- Closes the battery bay under a robot vacuum cleaner and carries the pack. 100,000 a year.
- Datum: x rearwards from the recess's front wall, y right of the centre line, z up from the flush underside.
- Recess: 98.3 long, 157.6 wide, 2.2 deep, rear corners cut off by 8 mm.
- Its floor is 2.4 thick, with two slots at x 2.5 to 7.1, y ±53, each 12.6 wide.
- At y -25 a pocket in that floor, 13 wide, rises to z 3.4, from the battery bay to x 97.8.
- Pilots for 2.2 mm screws: (83.8, ±68) and (86.8, 0), starting at z 3.6 in pockets 8 wide.
- Battery: 210 g, x 10.5 to 77.5, y -74.8 to -0.8, resting at z 2. Shock 50 g, so 103 N. It needs some air.
- A removable tank starts at x 97.3. Its two 18 mm round ears, centred at (90.8, ±53), enter from the rear.
- A mop plate's key needs a run-in 8 wide and 0.9 deep at y -25, from x 70 to 95.
- Floor dirt and damp; must resist flame.

The door lies beside lithium cells, so it is moulded in PC-ABS V0, 2 mm thick and flush with the belly.

Two hooked tabs hold the front edge and three screws the rear. The hooks lap the chassis floor by 1 mm, and the door slides 1.2 mm to engage them. The battery sits off centre, so in a 50 g shock the left tab takes about 43 N. On its 2 × 12 mm leg, 1.7 mm off line, that is 43 × 1.7 / 8 = 9 MPa in bending.

Notches in the front edge let the mould form the hooks without slides. Screw heads sink into 5 mm holes, with raised bosses behind that keep 1.6 mm under each head.

The key's groove leaves only 1.1 mm of skin, so a 1 mm pad backs it behind the battery. Under the pack there is no room for that pad. Two rear notches clear the tank's ears. The left two of four 2.4 mm holes let air in to the pack. It lies flat on both and would shut them, so each opens into a groove in the inner face, 3 mm wide and 0.8 mm deep, which leaves 1.2 mm of skin. The pack has only 0.75 mm of play at each end of its bay, and could close two grooves that end on the same side. So the one at y -20 runs forward past the pack's front edge, to x 8.3, and the one at y -59 runs back past its rear edge, to x 79.8. If the pack slides against one end, the groove at the other stays open.

CAD program (FreeCAD, mm):

```python
"""Battery door. The brief's datum lies at x 14.2, y 0, z 10 here."""

import FreeCAD as App
import Part
from FreeCAD import Vector

SIDES = (-1, 1)  # left, right


def pairs(*points):
    return [(x, side * y) for x, y in points for side in SIDES]


WALL = 2.4
THIN = 2
SMALL_CLEAR = 2.4
Z_BELLY = 10
DOOR_X, DOOR_Y, DOOR_TAB_Y, DOOR_SLIDE = (14.5, 111), 78.5, 53, 1.2
Z_DOOR = Z_BELLY + THIN
DOOR_SCREWS, DOOR_VENTS, DOOR_GROOVE = [*pairs((98, 68)), (101, 0)], pairs((45.5, 20), (45.5, 59)), (84, 106, -25)
POCKET_X = (24, 92.5)
TANK_EARS = pairs((105, 53))


def outline(points):
    """A closed face through the points."""
    return Part.Face(Part.makePolygon([*points, points[0]]))


def link(xa, xb, y, d, z0, z1):
    """Two circles in a row along x and the tangents between them, extruded from z0 to z1."""
    xa, xb, r = min(xa, xb), max(xa, xb), d / 2
    a0, a1 = Vector(xa, y - r, z0), Vector(xa, y + r, z0)
    b0, b1 = Vector(xb, y - r, z0), Vector(xb, y + r, z0)
    wire = Part.Wire([
        Part.LineSegment(a0, b0).toShape(),
        Part.Arc(b0, Vector(xb + r, y, z0), b1).toShape(),
        Part.LineSegment(b1, a1).toShape(),
        Part.Arc(a1, Vector(xa - r, y, z0), a0).toShape(),
    ])
    return Part.Face(wire).extrude(Vector(0, 0, z1 - z0))


def holes(points, d, z0, z1):
    return [Part.makeCylinder(d / 2, z1 - z0, Vector(x, y, z0)) for x, y in points]


def door_plan():
    x0, x1, y = DOOR_X[0], DOOR_X[1], DOOR_Y
    points = [(x0, -y), (x1 - 8, -y), (x1, 8 - y), (x1, y - 8), (x1 - 8, y), (x0, y)]
    door = outline([Vector(px, py, Z_BELLY) for px, py in points]).extrude(Vector(0, 0, THIN))
    return door.makeFillet(3, [e for e in door.Edges if e.BoundBox.ZLength > THIN / 2])


def door_notches():
    z0, z1 = Z_BELLY - 1, Z_DOOR + 0.3 + WALL
    return [Part.makeBox(3.4, 13, z1 - z0, Vector(DOOR_X[0] - 1, side * DOOR_TAB_Y - 6.5, z0)) for side in SIDES]


x0, x1, y = DOOR_GROOVE

bodies = holes(DOOR_SCREWS, 7.4, Z_DOOR, Z_DOOR + 1.6)
bodies.append(link(POCKET_X[1] + 7, x1 - 1, y, 11, Z_DOOR, Z_DOOR + 1))
for side in SIDES:  # tabs that hook over the chassis' floor
    x, top = DOOR_X[0] + 2.4, Z_DOOR + 0.3 + WALL
    profile = [(x, Z_DOOR), (x + 2, Z_DOOR), (x + 1.9, top + 1.5), (x - DOOR_SLIDE, top + 1.5), (x - DOOR_SLIDE, top), (x, top)]
    tab = outline([Vector(px, side * DOOR_TAB_Y - 6, pz) for px, pz in profile])
    bodies.append(tab.extrude(Vector(0, 12, 0)))
part = door_plan().multiFuse(bodies).removeSplitter()

cuts = door_notches()
cuts.append(link(x0 + 4, x1 - 1, y, 8, Z_BELLY, Z_BELLY + 0.9))  # run-in for the mop plate's key
cuts += holes(DOOR_SCREWS, 5, Z_BELLY, Z_DOOR)
cuts += holes(DOOR_SCREWS, SMALL_CLEAR, Z_DOOR, Z_DOOR + 1.6)
cuts += holes(DOOR_VENTS, 2.4, Z_BELLY, Z_DOOR)
cuts += [link(at[0], end, at[1], 3, Z_DOOR - 0.8, Z_DOOR) for at, end in zip(DOOR_VENTS[::2], POCKET_X)]  # from the left two holes, one past the pack's front edge and one past its rear
cuts += [link(at[0], at[0] + 10, at[1], 18.8, Z_BELLY, Z_DOOR) for at in TANK_EARS]
for tool in cuts:
    part = part.cut(tool)

result = part.removeSplitter()
Part.show(result)
```
